We need the skirt of a suction-driven pool cleaner. It keeps the pump's suction under the cleaner on floors and up walls, and must turn freely round the cleaner's neck.

Heights are from the floor, radii from the neck's upright axis. The neck is 103 mm in diameter. A flat ring, 146 mm across, carries the skirt from below at 16.5 mm. A flange, 144 mm across, covers it at 20 mm. The pad inside the skirt is 160 mm across and 7 mm high at its edge.

The skirt's edge must reach the floor, within 380 mm across. The pump draws 3 to 9.5 m³/h at up to 0.3 bar, and the skirt must never suck itself fast. Owners fit a new one by hand over a rim 156 mm across. It works in chlorinated water and sun. 30,000 a year.

The skirt has to seal, bend up a wall and still let go, so it is soft TPU, injection moulded in a two-plate mould that parts along the conical underside.

The hub is 3 mm thick in a 3.5 mm space, and its 105 mm bore leaves 1 mm round the neck. It should work over the 156 mm rim one side at a time, which a trial must show.

From the hub a 2.5 mm cone falls to the floor at 342 mm across. Eight slits, from a radius of about 102 mm outward, make sectors that bend separately. Fins beside each slit stiffen the sector's edges, so that it bends near its root.

Eight holes of 7.5 mm and eight of 14 mm limit the suction. A 14 mm hole needs a gap of 14/4 = 3.5 mm to flow fully. Sixteen ribs underneath, 4.5 mm deep, keep that gap when the skirt is pulled down. At rest they clear the floor by 0.5 mm.

The model, in FreeCAD:

```python
"""Skirt."""

import math
import FreeCAD as App
import Part
from FreeCAD import Vector

DRAFT = 0.6
LEAD = 0.6  # lead-in chamfers
SKIRT_R, SKIRT_T, SKIRT_RISE = 171, 2.5, 14.5
HUB_R, HUB_TOP = 76, 19.5
SKIRT_BORE_R, HUB_UNDER = 52.5, 16.5
HUB_BEAD_R, HUB_BEAD_W, HUB_BEAD_H = 83, 4, 1
SECTORS = 8
SLIT_W, SLIT_FROM, NOTCH = 1.2, 102, 3.5
PLEAT_OFF, PLEAT_T = 6.5, 2.8
PLEAT_FROM, PLEAT_PEAK_R = 106, 162
SKIRT_HOLES = ((112, 7.5), (138, 14))  # radius from the middle, diameter
RIB_T, RIB_H, RIB_CLEAR = 2, 4.5, 0.5  # ribs under the skirt; at rest they clear the floor
RIB_FROM, RIB_RAMP, RIB_TURN = 116, 7, 7.5  # degrees to each side of the holes


def tan(degrees):
    return math.tan(math.radians(degrees))


def tapered_block(half_y, high, angle_y):
    """A block along the X axis with this half width at z = 0, whose sides lean in as z rises."""
    top = half_y - high * tan(angle_y)
    points = [Vector(0, -half_y, 0), Vector(0, half_y, 0), Vector(0, top, high), Vector(0, -top, high)]
    return Part.Face(Part.makePolygon(points + points[:1])).extrude(Vector(SKIRT_R, 0, 0))


def upright_plate(points, thickness):
    """A plate with this (x, z) outline, centred on the XZ plane."""
    corners = [Vector(x, -thickness / 2, z) for x, z in points]
    return Part.Face(Part.makePolygon(corners + corners[:1])).extrude(Vector(0, thickness, 0))


def polar(shape, start_angle=0):
    """Copies of the shape around the Z axis, one for each sector."""
    return [shape.rotated(Vector(0, 0, 0), Vector(0, 0, 1), start_angle + i * 360 / SECTORS) for i in range(SECTORS)]


def skirt_top(r):
    """Height of the skirt's conical top face."""
    return SKIRT_T + SKIRT_RISE * (SKIRT_R - r) / (SKIRT_R - HUB_R)


def skirt_rib():
    """A rib under the skirt, ramped at both ends. Two beside each pair of holes hold them off the floor, so that suction can't shut them."""
    def under(r, drop=0):
        return r, skirt_top(r) - SKIRT_T - drop
    knee, end = (SKIRT_R - z * (SKIRT_R - HUB_R) / SKIRT_RISE for z in (RIB_H + RIB_CLEAR, RIB_CLEAR))
    rib = upright_plate([under(RIB_FROM, -1), under(RIB_FROM), under(RIB_FROM + RIB_RAMP, RIB_H), under(knee, RIB_H), under(end), under(end, -1)], 2 * RIB_T)
    return rib.common(tapered_block(RIB_T / 2, HUB_TOP, -DRAFT))


bead_in, bead_out = HUB_BEAD_R - HUB_BEAD_W / 2, HUB_BEAD_R + HUB_BEAD_W / 2

end = SKIRT_R - 1
pleat = upright_plate([(PLEAT_FROM, skirt_top(PLEAT_FROM) - 1), (end, skirt_top(end) - 1), (end, skirt_top(end) + 0.5), (PLEAT_PEAK_R, HUB_TOP),
                       (PLEAT_FROM, skirt_top(PLEAT_FROM))], PLEAT_T)
peak = Vector(PLEAT_PEAK_R, 0, HUB_TOP)
pleat = pleat.makeFillet(2, [e for e in pleat.Edges if e.CenterOfMass.distanceToPoint(peak) < 0.001])
pleat = pleat.common(tapered_block((PLEAT_T - 0.1) / 2, HUB_TOP + 1, 1))

points = [(bead_in, skirt_top(bead_in)), (HUB_R + 1.5, skirt_top(HUB_R + 1.5)), (HUB_R, HUB_TOP - 0.8), (HUB_R - 1, HUB_TOP), (SKIRT_BORE_R + LEAD, HUB_TOP),
          (SKIRT_BORE_R, HUB_TOP - LEAD), (SKIRT_BORE_R, HUB_UNDER), (HUB_R - 2, HUB_UNDER), (HUB_R, SKIRT_RISE), (SKIRT_R, 0), (SKIRT_R, SKIRT_T), (bead_out, skirt_top(bead_out))]
points = [Vector(r, 0, z) for r, z in points]
bead = Part.Arc(points[-1], Vector(HUB_BEAD_R, 0, skirt_top(HUB_BEAD_R) + HUB_BEAD_H), points[0]).toShape()
profile = Part.Face(Part.Wire(Part.makePolygon(points).Edges + [bead]))
skirt = profile.revolve(Vector(0, 0, 0), Vector(0, 0, 1), 360)

added = []
for y in (PLEAT_OFF, -PLEAT_OFF):
    added += polar(pleat.translated(Vector(0, y, 0)))
for side in (1, -1):
    added += polar(skirt_rib(), 180 / SECTORS + side * RIB_TURN)
skirt = skirt.multiFuse(added).removeSplitter()

slit_end = SKIRT_R + NOTCH
points = [Vector(SLIT_FROM, -SLIT_W / 2, 0), Vector(slit_end, -SLIT_W / 2, 0), Vector(slit_end, SLIT_W / 2, 0), Vector(SLIT_FROM, SLIT_W / 2, 0)]
slit_round = Part.Arc(points[-1], Vector(SLIT_FROM - SLIT_W / 2, 0, 0), points[0]).toShape()
slit = Part.Face(Part.Wire(Part.makePolygon(points).Edges + [slit_round])).extrude(Vector(0, 0, HUB_TOP))
notch = Part.makeBox(NOTCH, NOTCH, HUB_TOP, Vector(-NOTCH / 2, -NOTCH / 2, 0))
notch = notch.rotated(Vector(0, 0, 0), Vector(0, 0, 1), 45).translated(Vector(SKIRT_R, 0, 0))
cuts = polar(slit.fuse(notch))
for r, d in SKIRT_HOLES:
    cuts += polar(Part.makeCylinder(d / 2, HUB_TOP, Vector(r, 0, 0)), 180 / SECTORS)
skirt = skirt.cut(cuts).removeSplitter()

result = skirt
Part.show(result)
```
